- Wheel of a servo's second gear pair.
- Datum: lower face of its teeth, z 0, on its own axis.
- Driven by a brass pinion: 12 teeth, module 0.3, 20°, profile shift +0.4, at 9.3 mm, up to z 1.8. Ratio 50:12.
- On that same neighbouring axis a wheel ends at z −0.4, and a pinion 6.4 mm across starts at z 1.8.
- A fixed hood 6.6 mm across rises inside it, on its own axis, to z 4.7.
- Carries an aluminium pinion above the hood: 10 teeth, module 0.4, turned down to 4.3 mm across from z 4.7 to 6.3.
- 0.14 N m at stall, about 700 rpm.
- 50,000 a year.

A fixed hood stands where the hub would be, so the wheel becomes a bell. Its teeth are at the bottom, a sleeve passes over the hood, and the top carries the pinion.

The sleeve is 9 mm outside and 7.2 mm inside, which clears the hood by 0.3 mm. It also stays 1.6 mm from the neighbouring 6.4 mm pinion. The top is 1.5 mm thick and has a toothed hole, 0.04 mm tight on the pinion's tips.

The teeth carry 0.14/0.0075 ≈ 19 N on a 1.4 mm face. With a form factor of 0.35 that is about 130 MPa, too much for nylon and easy for brass. The face leaves 0.4 mm to the gears above and below.

The bell is turned from C360 bar. The toothed hole is broached through the top, and the 50 outer teeth are hobbed last.

The model, in CadQuery:

```python
"""Second wheel."""

from math import acos, cos, pi, radians, sin, tan
import cadquery as cq


class Gear:
    def __init__(self, module, teeth, shift, z, face, coat=0, swell=0):
        self.module, self.teeth, self.shift = module, teeth, shift
        self.z, self.face = z, face
        self.coat, self.swell = coat, swell


pressure_angle, backlash, tip_cut = 20, 0.02, 0.04  # each finished tooth is thinned by backlash, and each gear topped by tip_cut
anodise = 0.025  # hard coat of the aluminium gears; half of it grows outward
second_wheel = Gear(0.3, 50, -0.4, 25.3, 1.4)
second_pinion = Gear(0.4, 10, 0.45, 31.6, 2.85, anodise)
second_seat_d = 4.3
seat_press = 0.04
bell_d, bell_bore, bell_top_t, bell_chamfer = 9, 7.2, 1.5, 0.3  # hub of the second wheel


def at_angle(r, angle):
    return r * cos(angle), r * sin(angle)


def tip_d(gear):
    return gear.module * (gear.teeth + 2 + 2 * gear.shift) - tip_cut


def root_d(gear):
    return gear.module * (gear.teeth - 2.5 + 2 * gear.shift)


def thinning(gear):
    """How much thinner a tooth is cut: its backlash, room to swell, and what the coat adds to its two flanks."""
    return round(backlash + gear.swell + gear.coat / cos(radians(pressure_angle)), 3)


def tooth_outline(gear, outside=None, inside=None):
    """Involute teeth between two diameters, a tooth on +X."""
    alpha, thin = radians(pressure_angle), thinning(gear)
    base = gear.module * gear.teeth / 2 * cos(alpha)
    tip, root = (outside or tip_d(gear)) / 2, (inside or root_d(gear)) / 2
    foot = max(base, root)

    def half_tooth(r):
        roll = acos(min(base / r, 1))
        return (pi / 2 + 2 * gear.shift * tan(alpha) - thin / gear.module) / gear.teeth + tan(alpha) - alpha - tan(roll) + roll

    radii = [root] + [foot + (tip - foot) * k for k in (0.3, 0.65, 1)]
    step = 2 * pi / gear.teeth
    outline = cq.Workplane("XY").moveTo(*at_angle(root, -half_tooth(root)))
    for k in range(gear.teeth):
        mid = k * step
        rise, fall = ([at_angle(r, mid + side * half_tooth(r)) for r in radii] for side in (-1, 1))
        outline = (
            outline.spline(rise[1:], includeCurrent=True)
            .threePointArc(at_angle(tip, mid), fall[-1])
            .spline(fall[-2::-1], includeCurrent=True)
            .threePointArc(at_angle(root, mid + step / 2), at_angle(root, mid + step - half_tooth(root)))
        )
    return outline.close()


def seat_bore(pinion):
    """The drilled hole of a wheel, which clears the roots of its pinion."""
    return round(root_d(pinion) + 0.25, 1)


def seat_hole(pinion, seat_d):
    """The toothed hole that takes the turned-down teeth of a pinion: tight on their tips, with no play on their flanks."""
    return tooth_outline(pinion, seat_d - seat_press, seat_bore(pinion))


bell_h = second_pinion.z - second_wheel.z

wheel = (
    tooth_outline(second_wheel)
    .extrude(second_wheel.face)
    .union(cq.Workplane("XY").circle(bell_d / 2).extrude(bell_h))
    .faces(">Z")
    .edges()
    .chamfer(bell_chamfer)
    .cut(cq.Workplane("XY").circle(bell_bore / 2).extrude(bell_h - bell_top_t))
    .cut(seat_hole(second_pinion, second_seat_d).extrude(bell_h))
)

result = wheel
```
